Hydraulic hoses need a threaded connection on the cylinders of a felling head: six per head, 600 a year. The barrels are steel tubes with 5 mm walls, 70 mm outside on two cylinders and 50 mm on the third, each drilled 10 mm through at the port. The fittings have G1/4 studs 12 mm long to ISO 1179, which seal on a flat face under a 19 mm hexagon. Pressure reaches 250 bar. Nothing may stand into the barrel's bore, where a piston seal could touch it.

A 5 mm wall is too thin for a 12 mm stud, so the thread goes into a boss welded on the outside. One shape serves both barrel sizes.

It is turned from S355, 22 mm across and 18 mm high. That is about the width of the hexagon over its corners and gives the seal its flat face. The wall outside the thread is 4.4 mm; at 250 bar the hoop stress averages 25 MPa × 13.2 / (2 × 4.4) = 37 MPa. In so thick a wall it is highest at the thread: 25 MPa × (11² + 6.6²) / (11² − 6.6²) = 53 MPa, far below the 355 MPa at which S355 yields.

The bore for the thread is 16.4 mm deep. A bottoming tap leaves about 13 mm of full thread in it, so the stud never bottoms before its face seals. A 6 mm passage leads on into the barrel.

Below sits a spigot of 9.8 mm, 4 mm long. It centres the boss in the drilled hole and ends 1 mm short of the bore. The flat foot rests on a round tube, so its edge stands off by up to 2.6 mm on the smaller barrel. The fillet weld bridges that if its leg of 4 mm is measured on the boss, above the gap; from the barrel it is then up to 6.6 mm high. Oil gets past the loose spigot and pushes on the whole foot: 25 MPa × 380 mm² = 9.5 kN, or 49 MPa in the weld's throat of 2.8 mm.

The model, in OpenSCAD:

```openscad
/* Port boss. */

$fn = 96;

LEAD = 0.4;  // lead-in of shafts and bores
G14 = 13.16;
PORT_H = 18;

// [diameter, length] of each step, from the bottom up
PORT_BOSS = [
    [[9.8, 4], [22, PORT_H]],         // outside
    [[6, 5.6], [G14, PORT_H - 1.6]]   // inside
];

// [radius, z] along a two-stepped shaft (lead > 0) or bore (lead < 0), chamfered at both ends.
function contour(steps, lead) =
    let (
        first = steps[0][0] / 2,
        last = steps[1][0] / 2,
        step = steps[0][1],
        top = step + steps[1][1]
    )
    [
        [first - lead, 0],
        [first, abs(lead)],
        [first, step],
        [last, step],
        [last, top - abs(lead)],
        [last - lead, top]
    ];

module revolved(steps) {
    outside = contour(steps[0], LEAD);
    inside = contour(steps[1], -LEAD);
    rotate_extrude()
        polygon(concat(outside, [for (i = [len(inside) - 1 : -1 : 0]) inside[i]]));
}

revolved(PORT_BOSS);
```
